- Guides the inner end of a gas spring's rod in its barrel. Gas stands on both sides, so the piston does not seal.
- Barrel: 80 mm honed steel bore, with a little oil in it.
- Rod: 50 mm, ending in a shoulder (the datum) and a stud M30 × 2, 24 mm long.
- Room along the bore: 9 mm ahead of the shoulder, toward the gland, and 60 mm behind it.
- Speed: up to 0.21 m/s, over a 221 mm stroke. Gas must pass freely from one side to the other.
- If a mounting pin is drawn with the gas still in, the piston must catch the rod against the gland: 28 kN.
- Yearly need: 150.

At work this piece has almost no pressure difference to hold and is only a bearing, so I turn it from phosphor bronze bar, which runs well on honed steel with little oil. It is 79.9 mm across, 0.1 mm under the bore, and 34 mm long, with both edges chamfered.

A socket 50 mm wide and 5 mm deep centres it on the rod itself; a thread alone would leave it free to sit off centre. The M30 × 2 thread goes right through. If the piston has to catch the rod, 28 kN over 20 mm of engaged thread, counting half the cylinder, is 30 MPa. That is for a rod at rest against the gland. With wide gas holes the rod would first run free for at least 4 mm, and stopping it within 1 mm more would take 28 kN × 5 = 140 kN on average, or 149 MPa, where the bronze yields in shear from about 100 MPa. From the far end of the stroke the gas would drive it for some 225 mm, and the thread would strip.

So the piston throttles the gas, with only two 3.5 mm holes on a 65 mm circle, 19 mm² together. A freed rod then has to squeeze the gas ahead of the piston:

- Let go suddenly, it squeezes that gas to about half its room and 2.8 times its pressure, even if the holes pass nothing. From 28 kN / 1,963 mm² = 14.3 MPa that is a rise of 25.7 MPa. On 3,063 mm² it pulls at the thread with 79 kN, or 84 MPa. The barrel's 8 mm wall of S355 steel bears the 40 MPa of that instant with some 220 MPa.
- After a long run it only creeps. A difference of 28 kN / 3,063 mm² = 9 MPa holds it back, and drives gas through the holes at 300 m/s at most, so the rod moves at under 2 m/s. If the barrel's end is the one set free, 19 kg, that is 38 J.
- From only 4 mm away the holes pass about a third of the gas ahead in some 2 ms. Summed in steps of 0.25 ms, the rest takes about 65 of the 28 kN × 4 mm = 112 J. Stopping the other 47 J within 1 mm takes 28 + 47 = 75 kN, or 80 MPa. This is the hardest blow on the gland.

The thread holds in all three. The catch is for a mistake only, and a piston that has caught a rod is replaced. The gas is still to be let out before either mounting pin is drawn, and I ask the barrel's designer for a glued warning plate, 80 × 40 mm, that says so.

At work the same two holes let the gas through. At full speed the rod side displaces 3,063 mm² × 0.21 m/s. Through 19 mm² of holes that is about 34 m/s, which takes some 0.2 MPa, or 0.6 kN. That is 2% of the gas force, so the piston hardly damps the stroke.

The model, in CadQuery:

```python
"""Piston. z runs along the rod toward the gland, from the axis of the gas spring's rear mounting pin; the rod's shoulder, the datum, lies at z = 595."""

import cadquery as cq

BORE = 80
ROD_D = 50
PISTON_LENGTH = 34
PISTON_AT = 566
ROD_THREAD = 30
PISTON_R, PISTON_END, PISTON_SOCKET = BORE / 2 - 0.05, PISTON_AT + PISTON_LENGTH, 5  # the socket centres it on the rod

part = (
    cq.Workplane("XY", origin=(0, 0, PISTON_AT))
    .circle(PISTON_R)
    .extrude(PISTON_LENGTH)
    .faces("<Z or >Z")
    .edges()
    .chamfer(1)
)
part = (
    part.faces(">Z")
    .workplane(origin=(0, 0, PISTON_END))
    .cboreHole(ROD_THREAD, ROD_D, PISTON_SOCKET)
    .faces(">Z")
    .edges(cq.selectors.RadiusNthSelector(0))
    .chamfer(0.5)
)

# gas and oil pass; so small, they slow a freed rod
part = (
    part.faces(">Z")
    .workplane(origin=(0, 0, PISTON_END))
    .pushPoints([(32.5, 0), (-32.5, 0)])
    .hole(3.5)
)

result = part
```
